Under the right edge of the desk converter's top hangs a finger paddle that pulls a Bowden cable. I need the bracket that carries the paddle and takes the cable sheath's thrust, 20,000 a year.

The paddle's axis is 15 mm under the board and is the datum. The board has M5 threads 22 mm to either side of it. The paddle turns on an M6 bolt, and its cheeks stand 34.2 mm apart, outside the bracket. Between them, two horns rise to 15.5 mm below the axis.

The wire runs level, 21.3 mm below the axis, towards the middle of the board. Its sheath ends in an M6 threaded sleeve that covers 30 to 52 mm from the axis and is held by two nuts. The cable arrives with both ends already fitted, so nothing can be threaded through a closed hole. The thrust is up to 85 N.

One pressing does both jobs. A web under the board carries two ears for the bolt, and a tab bent down at one end stops the cable.

The ears are 33 mm over their outsides, 0.6 mm inside each cheek, with 6.4 mm holes. They reach 8 mm below the axis, clear of the horns, and slope up to the web's ends. Two 6 mm holes take the M5 screws.

The tab stands 40 mm from the axis and is 25 mm wide. The sheath pushes on it 35 mm below the web: 85 × 35 = 3 Nm, or 114 MPa in 2.5 mm sheet, which DC01 carries. Its 6.4 mm slot is open to the rear, so the finished cable slips in sideways with its nuts on.

A progressive die pierces the strip and forms the ears. The tab is bent afterwards on a brake, and the bracket is powder coated.

The part in CadQuery (millimetres):

```python
"""Paddle bracket. The web's upper face lies on z = 0, against the board; the paddle's axis runs along y at x = 0, z = -15. y points to the rear."""

from math import cos, radians
import cadquery as cq

DROP = 15  # of the paddle's axis under the board
HOLE_5 = 6
HOLE_6 = 6.4
PLATE_T, BEND_R = 2.5, 1.5
TOP_SCREWS = (-22, 22)
TOP_EAR = [(-30, 7, 3), (-7, 23, 8), (7, 23, 8), (30, 7, 3)]
PADDLE_FORK, TAB_X, TAB_L, TAB_R = 33, -40, 44, 2  # paddle bracket and its cable stop
PADDLE_SWING = 30
PULL_ARM = 22  # from the pivot to the cable's nipple, which swings evenly about the plumb line
PULL_Z = -PULL_ARM * cos(radians(PADDLE_SWING / 2))


def channel(width, t, r, depth, length):
    inside = (
        cq.Workplane("XY", origin=(0, 0, -t - depth))
        .box(length, width - 2 * t, depth, centered=(True, True, False))
        .edges("|X and >Z").fillet(r)
    )
    return (
        cq.Workplane("XY", origin=(0, 0, -depth))
        .box(length, width, depth, centered=(True, True, False))
        .edges("|X and >Z").fillet(r + t)
        .cut(inside)
    )


def flange(ear, width):
    """An ear seen from the side, up to the web."""
    corners = [(ear[0][0], 0), *[(x, -depth) for x, depth, _ in ear], (ear[-1][0], 0)]
    return (
        cq.Workplane("XZ", origin=(0, width, 0))
        .polyline(corners).close()
        .extrude(2 * width)
        .edges("|Y").edges(">>Z[1]").fillet(ear[0][2])
        .edges("|Y").edges("<Z").fillet(ear[1][2])
    )


def bracket(width, t, ear, holes, hole_d):
    """A channel with two like ears, pierced in line at (x, depth)."""
    pivots = (
        cq.Workplane("XZ")
        .pushPoints([(x, -depth) for x, depth in holes])
        .circle(hole_d / 2)
        .extrude(width, both=True)
    )
    return (
        channel(width, t, BEND_R, max(depth for _, depth, _ in ear), 2 * ear[-1][0])
        .intersect(flange(ear, width))
        .cut(pivots)
    )


def make_top_bracket(width, hole_d):
    return (
        bracket(width, PLATE_T, TOP_EAR, [(0, DROP)], hole_d)
        .faces(">Z").workplane(origin=(0, 0, 0))
        .pushPoints([(x, 0) for x in TOP_SCREWS])
        .hole(HOLE_5)
    )


t, root = PLATE_T, TOP_EAR[0][0]
tab_w = PADDLE_FORK - 2 * (t + BEND_R)

# the cable stop
stop = (
    cq.Workplane("XZ", origin=(0, tab_w / 2, 0))
    .polyline([(root, 0), (TAB_X, 0), (TAB_X, -TAB_L), (TAB_X + t, -TAB_L), (TAB_X + t, -t), (root, -t)])
    .close()
    .extrude(tab_w)
    .edges("|Y and >Z and <X").fillet(BEND_R + t)
    .edges(cq.selectors.NearestToPointSelector((TAB_X + t, 0, -t))).fillet(BEND_R)
    .edges("|X and <Z").fillet(TAB_R)
)

# open to the back, so that the finished cable slips in
slot = (
    cq.Workplane("YZ", origin=(TAB_X, 0, 0))
    .center(PADDLE_FORK / 4, PULL_Z - DROP)
    .slot2D(PADDLE_FORK / 2 + HOLE_6, HOLE_6)
    .extrude(t)
)

result = make_top_bracket(PADDLE_FORK, HOLE_6).union(stop).cut(slot)
```
